Four arms of a small drone meet at its centre on a floor plate. This part closes the joint from above.

Requirements, in mm from the centre of the pattern, nose toward -y:
- It bears on the arms' top faces, which are level.
- M3 screws come up from below at (±28, -33.2), (±28, 25.2) and (±15.25, ±15.25). They must tighten without a spanner on top, since boards cover the middle.
- When the loaded craft is lifted by one motor, an outer screw pulls with up to 270 N.
- Posts 5.6 in diameter stand at (±13, ±41).
- Two capacitor legs pass upward at (±2.5, 28.5), and the capacitor lies behind them from y 34.5.
- Yearly need: 2,000.

Screws that tighten from one side need captive nuts. I put M3 press nuts in the top face, so that tightening pulls them home. The plate therefore has eight 4.2 mm holes for their shanks.

It is routed from 2 mm phenolic laminate. A nut's 6.3 mm head around a 4.2 mm hole bears on 17 mm², so 270 N presses with 16 MPa, which the sheet stands easily. How the plate bends between a nut and its edge is still to be tested. The 0.9 mm shank stays within the thickness.

The outline is 67 mm wide and 70 mm long, to cover the outer screws. Between them the front edge steps back to y -29, which leaves the front posts about 6.5 mm clear. The rear edge steps in to y 22, so the capacitor legs pass 6 mm behind it. An 18 mm hole opens the centre.

The part in FreeCAD (millimetres):

```python
"""Clamp plate."""

import math
import FreeCAD as App
import Part
from FreeCAD import Vector

CLAMP_T = 2
STACK = 30.5  # the standard 30.5 mm board pattern
STACK_SPOTS = [(sx * STACK / 2, sy * STACK / 2) for sx in (1, -1) for sy in (-1, 1)]
NUT_SHANK = 4.2
FRONT, REAR = ((123, -88), -30), ((114, 100), 41)
OUTER_SCREW_X = 28


def outline(corners):
    """A flat shape through corners (x, y, radius)."""
    points = [Vector(x, y, 0) for x, y, r in corners]
    arcs = []
    for i, (x, y, r) in enumerate(corners):
        corner = points[i]
        back = (points[i - 1] - corner).normalize()
        ahead = (points[(i + 1) % len(points)] - corner).normalize()
        half_angle = back.getAngle(ahead) / 2
        reach = r / math.tan(half_angle)
        middle = (back + ahead).normalize() * (r / math.sin(half_angle) - r)
        arcs.append((corner + back * reach, corner + middle, corner + ahead * reach))
    edges = []
    for i, (start, middle, end) in enumerate(arcs):
        edges.append(Part.LineSegment(arcs[i - 1][2], start).toShape())
        edges.append(Part.Arc(start, middle, end).toShape())
    return Part.Face(Part.Wire(edges))


def both_sides(half):
    return half + [(-x, y, r) for x, y, r in reversed(half)]


def arm_y(arm, x, aside=0):
    """Where a line along the arm, so far aft of its middle, passes x."""
    (mx, my), sweep = arm
    return my + (x - mx) * math.tan(math.radians(sweep)) + aside / math.cos(math.radians(sweep))


OUTER_SPOTS = [(side * OUTER_SCREW_X, arm_y(arm, OUTER_SCREW_X)) for side in (1, -1) for arm in (FRONT, REAR)]
WAIST = [(33.5, -39, 5), (33.5, -27, 8), (31, -20, 12), (31, 12, 12), (33.5, 19, 8), (33.5, 31, 5)]

plate = outline(both_sides([(16, -29, 6), (23, -39, 4), *WAIST, (14, 30, 4), (8, 22, 3)])).extrude(Vector(0, 0, CLAMP_T))
holes = [Part.makeCylinder(NUT_SHANK / 2, CLAMP_T, Vector(x, y, 0)) for x, y in STACK_SPOTS + OUTER_SPOTS]
holes.append(Part.makeCylinder(9, CLAMP_T))
plate = plate.cut(holes)

result = plate
Part.show(result)
```
